We need a guard that keeps dust thrown up by a rotating brush away from the cables above it, on an outdoor solar cleaning robot. Take the brush axis as datum. The brush is 116 mm across and turns at 300 rpm. The guard hangs under two sheet-metal feet whose undersides lie 69 mm above the axis. Each foot has two 2.8 mm pilot holes, 16 mm either side of centre, and the two rows are 878 mm apart. A foot may also carry the next guard, whose row lies 22 mm further on. At one end, two M5 hexagon bolts sit at axis height, 27 mm either side, with their heads 4.5 to 8 mm outside the row of holes. A flat spanner must swing on them with the guard in place. Every gram counts. Quantity: 900 a year.

The guard only has to stop dust and hold its own shape over 878 mm, so I use 0.8 mm 5052-H32 sheet, cut by laser and bent twice. A flat top 60 mm wide meets the feet. Two skirts fall from it at 45 degrees, 36 mm down and 36 mm out. They stiffen the thin sheet lengthways and follow the brush with about 11 mm of air; over the top there are 10 mm.

The skirts stop at the screw rows. Beyond them only a tab 56 mm wide runs on for 10 mm, which leaves the spanner free to swing. Two such tabs share a foot with a 2 mm gap between them.

Four 4.2 mm holes clear 3.5 mm tapping screws driven from below. The sheet is too long for tumbling, so its cut edges are brushed to 0.2 mm on both faces for the hands that fit it.

The part in build123d (millimetres):

```python
"""Brush hood.

x runs across, y up and z along the brush; the brush axis lies at y = 50, and the first row of screws at z = 0.
"""

from build123d import *

TAPPING_CLEAR = 4.2
THIN_EDGE_BREAK = 0.2
SHEET_T = 1.5
HOOD_T, HOOD_TOP, HOOD_FLAT, HOOD_SKIRT = 0.8, 119, 30, 36
HOOD_SPAN, HOOD_END, HOOD_SCREW_X = 878, 10, 16
HOOD_TAB = HOOD_FLAT - 2  # the skirts end at the screws, so that a spanner swings on the two M5 bolts beyond one end
SIDES = (1, -1)


def outline(corners):
    """A closed outline through corners (x, y, radius)."""
    area = sum(a[0] * b[1] - a[1] * b[0] for a, b in zip(corners, corners[1:] + corners[:1]))
    with BuildSketch() as sketch:
        Polygon(*[corner[:2] for corner in (corners if area > 0 else corners[::-1])], align=None)
        for x, y, radius in corners:
            if radius:
                fillet(sketch.vertices().sort_by_distance((x, y, 0))[0], radius)
    return sketch.sketch


def whole(half):
    """The corners of a right half, followed by their mirror images."""
    return half + [(-x, *rest) for x, *rest in reversed(half)]


def pair(x, *rest):
    return [(side * x, *rest) for side in SIDES]


def bent(line, thickness, radius):
    """The section of a bent sheet: one face follows the line, and the metal lies to its left."""
    ways = [(Vector(*b) - Vector(*a)).normalized() for a, b in zip(line, line[1:])]
    near, far = [], []
    for point, before, after in zip(line, ways[:1] + ways, ways + ways[-1:]):
        turn, mean = before.cross(after).Z, (before + after) / (1 + before.dot(after))
        near.append((*point, radius + thickness * (turn > 0) if abs(turn) > 1e-6 else 0))
        far.append((point[0] - mean.Y * thickness, point[1] + mean.X * thickness, radius + thickness * (turn < 0) if abs(turn) > 1e-6 else 0))
    return outline(near + far[::-1])


def level(height):
    """The plane y = height, with x and z as its axes."""
    return Plane.XZ.offset(-height)


HOOD_LINE = whole([(HOOD_FLAT + HOOD_SKIRT, HOOD_TOP - HOOD_SKIRT), (HOOD_FLAT, HOOD_TOP)])
HOOD_SCREWS = [spot for z in (0, HOOD_SPAN) for spot in pair(HOOD_SCREW_X, z)]


def bent_hood():
    with BuildPart() as hood:
        extrude(Pos(Z=-HOOD_END) * bent(HOOD_LINE, HOOD_T, SHEET_T), amount=HOOD_SPAN + 2 * HOOD_END)
        with Locations(*[(side * (HOOD_TAB + HOOD_SKIRT), HOOD_TOP, z) for side in SIDES for z in (-HOOD_END, HOOD_SPAN + HOOD_END)]):
            Box(2 * HOOD_SKIRT, HOOD_TOP, 2 * HOOD_END, mode=Mode.SUBTRACT)
        with Locations(level(HOOD_TOP)), Locations(*HOOD_SCREWS):
            Hole(TAPPING_CLEAR / 2)
    return hood.part


sheet = bent_hood()
thickness = HOOD_T
size = THIN_EDGE_BREAK
where = lambda face: True

with BuildPart() as dressed:
    add(sheet)
    across = [edge for edge in dressed.edges() if abs(edge.length - thickness) < 1e-3]
    cuts = [face for face in dressed.faces().filter_by(where) if len(face.edges()) >= 4 and any(edge in across for edge in face.edges())]
    chamfer([edge for face in cuts for edge in face.edges() if edge not in across], size)

result = dressed.part
```
